- Carries the pivot boss of a belt tensioner's arm above a frame rail.
- All positions are from the pivot axis, which runs across the machine.
- Boss: 40 mm diameter, 40 mm long, its middle 11 mm left of the rail's middle.
- Rail: flat top, 60 mm wide, 158 mm below the axis.
- Behind: the upper edge of a sloping frame plate comes to 22.6 mm from the axis, 94 mm below it.
- Ahead: the foot of a post begins at 23 mm, on the rail.
- Load: the arm pulls the boss upward with about 0.9 kN, and its offset roller adds about 30 N m of sideways bending.
- 300 a year.

There are only 45 mm between the sloping plate and the post's foot, so the stand is a narrow upright plate across that gap. It is laser-cut from 12 mm S235.

At its foot it reaches 18 mm behind the axis and 21 mm ahead. That leaves 4.6 mm to the sloping plate and 2 mm to the post's foot. Higher up, past the sloping plate, the rear edge widens to 21 mm as well.

The top is an open saddle of 40.3 mm diameter that wraps about 120° of the boss. The boss lies in it by its own weight for welding.

Sideways bending decides the thickness. 30 N m on a section 39 × 12 mm gives about 32 MPa, and the upward pull adds 2 MPa.

The model, in CadQuery:

```python
"""Jockey stand."""

import cadquery as cq

FRAME_TUBE = (80, 60, 4)
RAIL_Z = 312
RAIL_TOP = RAIL_Z + FRAME_TUBE[0] / 2
TAB_T = 12
JOCKEY_PIVOT = (-526, 510)
JOCKEY_BOSS_D = 40
WELD_PLAY = 0.3

foot = RAIL_TOP - JOCKEY_PIVOT[1]
outline = [(-18, foot), (21, foot), (21, -10), (-21, -10), (-18, -45)]

boss = cq.Workplane("XY").circle((JOCKEY_BOSS_D + WELD_PLAY) / 2).extrude(TAB_T)

result = cq.Workplane("XY").polyline(outline).close().extrude(TAB_T).cut(boss)
```
